We need an open-topped insulating housing for the drone's main power junction: 50 V, with up to 220 A in each battery lead. A flat lid closes it later.

Datum: the lower deck's top, at the centre. Two copper plates, 110 mm across, stand on four pillars that are screwed through the deck with M4 at a radius of 36 mm, at 0, 90, 180 and 270°. Fuses reach out to a radius of 67 mm, and studs reach 40.5 mm high.

Leads leave radially. 5 mm leads go 20° either side of each of those four directions, at heights of 21 and 33 mm. 8.5 mm leads go at 45, 135, 225 and 315°, at 17 and 33 mm.

The upper deck is 54 mm above. Frame pillars come within 81 mm of the centre. Keep out ash and stray metal. 40 a year.

The box must insulate, and needs 24 holes at several angles and heights. Nylon powder printing makes them all with the box, so nothing is drilled and no mould is paid for by 40 pieces.

A round cup suits the round plates. It is 143 mm across with a 1.5 mm wall, which leaves 3 mm between fuses and wall. At 44 mm high it clears the studs by 3.5 mm and leaves 10 mm below the upper deck for lid and screw heads.

Each lead has its own hole, only 0.4 mm larger than the lead: 5.4 and 8.9 mm. That keeps most ash out without grommets. The leads are threaded through and soldered from above while the box is open.

Four 4.5 mm holes in the floor let the pillars' screws clamp the box to the deck. Four lugs at the rim, 10 mm deep, take tapping screws for the lid and stay within a radius of 77.5 mm.

CAD program (FreeCAD, mm):

```python
"""Bus box."""

import math

import FreeCAD as App
import Part
from FreeCAD import Vector

CLEAR = {3: 3.4, 4: 4.5, 5: 5.5}  # clearance holes
PILOT = {2.9: 2.3, 3.5: 2.8}  # for tapping screws in nylon
ARM_ANGLES = {"front right": -45, "rear right": 45, "rear left": 135, "front left": 225}  # the front is toward -y, right toward +x
BUS_T = 1
BUS_PILLAR = 15
BUS_PILLAR_R = 36
BUS_LEAD_ANGLE = 20
BOX_D, BOX_H, BOX_WALL, BOX_SCREW_R = 143, 44, 1.5, 73.5
SUPPLY_D, PACK_LEAD_D = 5, 8.5  # 10 and 6 AWG
LEAD_FUSE = (20, 10, 7)
Z = Vector(0, 0, 1)


def polar(r, angle, z=0):
    a = math.radians(angle)
    return Vector(r * math.cos(a), r * math.sin(a), z)


def ring_of(r, count, start=0, z=0):
    return [polar(r, start + 360 * k / count, z) for k in range(count)]


def rod(at, way, length, d):
    return Part.makeCylinder(d / 2, length, at, way)


BUS_PILLARS = ring_of(BUS_PILLAR_R, 4)
BUS_LEADS = [a + s * BUS_LEAD_ANGLE for a in (0, 90, 180, 270) for s in (-1, 1)]
BOX_SCREWS = ring_of(BOX_SCREW_R, 4, z=BOX_H)
BUS_LEVELS = [BOX_WALL + BUS_PILLAR, BOX_WALL + 2 * BUS_PILLAR + BUS_T]  # plus and minus plate, above the deck
SUPPLY_LEVELS = [BUS_LEVELS[0] + BUS_T + LEAD_FUSE[2] / 2, BUS_LEVELS[1] + BUS_T / 2]


def make_bus_box():
    """It shuts in the plates and the fuses; each lead has a close hole of its own."""
    body = rod(Vector(0, 0, 0), Z, BOX_H, BOX_D)
    body = body.fuse([rod(at, -Z, 10, 8) for at in BOX_SCREWS]).removeSplitter()

    bores = [rod(at, -Z, 10, PILOT[2.9]) for at in BOX_SCREWS]
    bores += [rod(at, Z, BOX_WALL, CLEAR[4]) for at in BUS_PILLARS]
    for angles, levels, d in (
        (BUS_LEADS, SUPPLY_LEVELS, SUPPLY_D),
        (ARM_ANGLES.values(), [z + BUS_T / 2 for z in BUS_LEVELS], PACK_LEAD_D),
    ):
        for angle in angles:
            for z in levels:
                bores.append(rod(Vector(0, 0, z), polar(1, angle), BOX_D, d + 0.4))

    body = body.cut(rod(Vector(0, 0, BOX_WALL), Z, BOX_H, BOX_D - 2 * BOX_WALL))
    for bore in bores:
        body = body.cut(bore)
    return body.removeSplitter()


result = make_bus_box()
Part.show(result)
```
